- Part of a belt drive inside a robot's elbow tube: it holds the motor, adjusts the belt and carries the motor's heat to a round aluminium carrier.
- Origin: the reducer's axis; x toward the motor.
- Carrier: flat end face with M3 threads at (±9, ±28).
- Motor: 0.7 kg, 38 mm square, axis at x 31.8. Pilot 30 mm in diameter and 4 mm high; four M3 screws on a 46 mm circle, at 45°.
- Belt pull up to about 85 N; adjustment 1 mm each way along x.
- A cable sleeve of 19.5 mm passes through on the origin.
- A cable guard is screwed on from the motor's side with two M3 at (−20, ±20).
- The finished drive enters the tube through a 72 mm round hole with a notch 43 mm wide, reaching x 52.3.
- 1,200 are needed each year.

The entry hole decides the outline. The plate is roughly a disc of 35 mm radius with a tongue 39 mm wide that ends at x 51, so in the middle of its travel it follows the round hole and its notch with 0.5 to 2 mm to spare.

Everything lies in one plane, so it is laser cut from 6061 sheet, which needs no press tool at 1,200 a year, and tapped afterwards in a jig. It stays bare, because paint or anodising would hinder the heat on its way to the carrier.

At 4 mm it is as thick as the motor's pilot is high, and gives the M3 threads 4 mm of length. The pilot hole is 30.3 mm.

Four slots, 3.4 mm wide with 2 mm of travel along x, let plate and motor slide together to tension the belt. The 24 mm hole on the axis leaves at least 1.25 mm round the cable sleeve as the plate moves.

The part in build123d (millimetres):

```python
"""J4 motor plate."""

import math
from collections import namedtuple
from build123d import *

CENTRE = (0, 0)
LEAD_IN = 0.5
PIPE_THREAD = 13.157  # ISO 7-1 Rc1/4
PITCH = {2: 0.4, 2.5: 0.45, 3: 0.5, 4: 0.7, 5: 0.8, 6: 1, 8: 1.25, 10: 1, 12: 1, PIPE_THREAD: 1.337}  # M10 and M12 are the fine threads of fittings
CLEAR = {2: 2.4, 2.5: 2.9, 3: 3.4, 4: 4.5, 5: 5.5, 6: 6.6, 8: 9}
Motor = namedtuple("Motor", "frame corners circle screw pilot shaft reach key flange stator brake encoder")
MOTOR_100 = Motor(38, 51, 46, 3, 30, 8, 13, 3, 5, 40, (36, 19), (36, 18))
MOTOR_150 = MOTOR_100._replace(stator=52)


def way_of(way):
    return Vector(*(float(way[0] + "1") * (axis == way[1]) for axis in "XYZ"))


def point(way, level, at=CENTRE):
    return Vector(*{"X": (level, at[0], at[1]), "Y": (at[0], level, at[1]), "Z": (at[0], at[1], level)}[way[1]])


def spot(way, level, at=CENTRE, turn=0):
    """A place on a face, z along its way; x lies at the angle turn among the face's points."""
    return Location(Plane(point(way, level, at), point(way, 0, polar(1, turn)), way_of(way)))


def angle_of(at, centre):
    return math.degrees(math.atan2(at[1] - centre[1], at[0] - centre[0]))


def polar(radius, angle, at=CENTRE):
    return at[0] + radius * math.cos(math.radians(angle)), at[1] + radius * math.sin(math.radians(angle))


def ring(circle, count, first=0, at=CENTRE):
    return [polar(circle / 2, first + 360 * k / count, at) for k in range(count)]


def motor_holes(motor, at=CENTRE):
    return ring(motor.circle, 4, 45, at)


def grid(across, high, at=CENTRE):
    return [(at[0] + u * across / 2, at[1] + v * high / 2) for u, v in ((1, 1), (-1, 1), (-1, -1), (1, -1))]


def corners(outline, grow=0):
    """An outline of points (u, v, corner radius), grown all round: for each corner its point, or the start, middle and end of its arc."""
    spots = [Vector(p[0], p[1]) for p in outline]
    sense = math.copysign(1, sum(a.cross(b).Z for a, b in zip(spots, spots[1:] + spots[:1])))
    out = []
    for k, p in enumerate(spots):
        a, b = (spots[k - 1] - p).normalized(), (spots[(k + 1) % len(spots)] - p).normalized()
        half, inward, convex = math.acos(a.dot(b)) / 2, (a + b).normalized(), math.copysign(1, sense * b.cross(a).Z)
        p = p - inward * (convex * grow / math.sin(half))
        radius = max(outline[k][2] + convex * grow, 0.3) if any(outline[k][2:]) else 0
        leg = radius / math.tan(half)
        out.append([p + a * leg, p + inward * (radius / math.sin(half) - radius), p + b * leg] if radius else [p])
    return [[(v.X, v.Y) for v in corner] for corner in out]


def contour(way, level, outline, grow=0):
    bends = [[point(way, level, p) for p in corner] for corner in corners(outline, grow)]
    edges = []
    for corner, following in zip(bends, bends[1:] + bends[:1]):
        edges += [Edge.make_three_point_arc(*corner)] if len(corner) > 1 else []
        edges += [Edge.make_line(corner[-1], following[0])] if (corner[-1] - following[0]).length > 1e-6 else []
    return Wire(edges)


def prism(axis, start, end, outline, grow=0, draft=0):
    """An outline drawn out along an axis; with draft it widens toward the end."""
    way = "+" + axis
    foot = contour(way, start, outline, grow)
    if draft:
        return Solid.make_loft([foot, contour(way, end, outline, grow + draft * abs(end - start))], ruled=True)
    return Solid.extrude(Face(foot), point(way, end - start))


def turned(profile):
    """A solid of revolution about z from points (diameter, z)."""
    return Solid.revolve(Face(Wire.make_polygon([(d / 2, 0, z) for d, z in profile])), 360, Axis.Z)


def disc(axis, start, end, d, at=CENTRE, draft=0):
    high = abs(end - start)
    return spot("+-"[end < start] + axis, start, at, 7) * turned([(0, 0), (d, 0), (d + 2 * draft * high, high), (0, high)])


Flat = namedtuple("Flat", "name way level outline rise", defaults=[6])  # all that stands above the level, within the outline
Bore = namedtuple("Bore", "name way level at d depth fit", defaults=[False])  # a fit has a lead-in
Journal = namedtuple("Journal", "name way level at d depth")
Drilled = namedtuple("Drilled", "name way level points d depth")  # through, or flat-bottomed
Tapped = namedtuple("Tapped", "name way level points d depth")
Reamed = namedtuple("Reamed", "name way level points d depth")
LeadIn = namedtuple("LeadIn", "name way level at d")  # at the far end of a bore that is cut from the other side
BackFace = namedtuple("BackFace", "name way level at stations d depth")  # behind a wall, by a disc cutter that enters through the bore at "at"
BackSpot = namedtuple("BackSpot", "name way level holes bore d depth")  # spot faces at the far end of holes, cut through them
Countersunk = namedtuple("Countersunk", "name way level points d depth mouth")


def pilot_hole(cut):
    """Diameter and depth of the drill that goes before a tap or reamer."""
    return (round((cut.d - PITCH[cut.d]) * 20 + 0.01) / 20, cut.depth + 2 * PITCH[cut.d]) if isinstance(cut, Tapped) else (round(cut.d - 0.2, 1), cut.depth + 1)


def cutters(cut):
    if isinstance(cut, Flat):
        return [prism(cut.way[1], cut.level, cut.level + float(cut.way[0] + "1") * cut.rise, cut.outline)]
    if isinstance(cut, LeadIn):
        return [spot(cut.way, cut.level, cut.at, 11) * turned([(0, 0.2), (cut.d + 2 * LEAD_IN + 0.4, 0.2), (cut.d - 0.4, -LEAD_IN - 0.2), (0, -LEAD_IN - 0.2)])]
    d, depth = cut.d, cut.depth
    if isinstance(cut, BackFace):
        sweeps = [(angle_of(at, cut.at), math.dist(at, cut.at) + d / 2) for at in cut.stations]
        return [spot(cut.way, cut.level, cut.at, turn) * prism("Z", 0, -depth, [(0, -d / 2), (far, -d / 2, d / 2), (far, d / 2, d / 2), (0, d / 2)]) for turn, far in sweeps]
    if isinstance(cut, BackSpot):
        return [spot(cut.way, cut.level, at) * disc("Z", 0, -depth, d) for at in cut.holes]
    if isinstance(cut, Countersunk):
        profile = [(0, 0.1), (cut.mouth + 0.2, 0.1), (d, (d - cut.mouth) / 2), (d, -depth), (0, -depth)]
    elif isinstance(cut, Journal):
        profile = [(d - 2 * LEAD_IN - 2, 1), (d + 32.5, 1), (d + 32.5, -depth), (d, -depth), (d, -LEAD_IN)]
    elif isinstance(cut, Bore) and cut.fit:
        profile = [(0, 0.4), (d + 2 * LEAD_IN + 0.8, 0.4), (d, -LEAD_IN), (d, -depth), (0, -depth)]
    elif isinstance(cut, (Bore, Drilled)):
        profile = [(0, 0.1), (d, 0.1), (d, -depth), (0, -depth)]
    else:
        core, deep = pilot_hole(cut)
        profile = [(0, 0.1), (d, 0.1), (d, -depth), (core, -depth), (core, -deep), (0, -deep - 0.18 * core)]
    tool = turned(profile)
    return [spot(cut.way, cut.level, at, 11) * tool for at in (cut.points if hasattr(cut, "points") else [cut.at])]


def machine(cuts):
    """Cuts the features into the piece that is being built: faces first, then seats, then holes."""
    for kinds in ((Flat, BackFace, BackSpot), (Bore, Journal), (LeadIn, Drilled, Countersunk, Tapped, Reamed)):
        tools = [tool for cut in cuts if isinstance(cut, kinds) for tool in cutters(cut)]
        if tools:
            add(tools, mode=Mode.SUBTRACT)


J4_PLATE_SCREWS, GUARD_SCREWS = grid(18, 56), [(-20, 20), (-20, -20)]  # a key reaches all four tension screws past motor and guard, through an opening with a lid in the tube's wall on the motor's side
J4_CENTRES = 31.8
Plate = namedtuple("Plate", "outline thick holes slots windows cuts", defaults=[(), (), (), ()])
J4_PLATE_SIDE = [(51, 19.5, 2), (29, 19.5, 2), (16.5, 35, 30), (-35, 35, 35)]
J4_MOTOR_PLATE = Plate(J4_PLATE_SIDE + [(x, -y, r) for x, y, r in J4_PLATE_SIDE[::-1]], 4, [(24, [CENTRE]), (MOTOR_150.pilot + 0.3, [(J4_CENTRES, 0)])],
                       [(CLEAR[3], 2, J4_PLATE_SCREWS)], cuts=[Tapped("motor and guard threads", "+Z", 4, motor_holes(MOTOR_150, (J4_CENTRES, 0)) + GUARD_SCREWS, 3, 5.5)])
plate = J4_MOTOR_PLATE

with BuildPart() as sheet:
    with BuildSketch():
        add(Face(contour("+Z", 0, plate.outline)))
        for d, points in plate.holes:
            with Locations(*points):
                Circle(d / 2, mode=Mode.SUBTRACT)
        for width, travel, points in plate.slots:
            with Locations(*points):
                SlotCenterToCenter(travel, width, mode=Mode.SUBTRACT)
        for window in plate.windows:
            add(Face(contour("+Z", 0, window)), mode=Mode.SUBTRACT)
    extrude(amount=plate.thick)
    machine(plate.cuts)

result = sheet.part
```
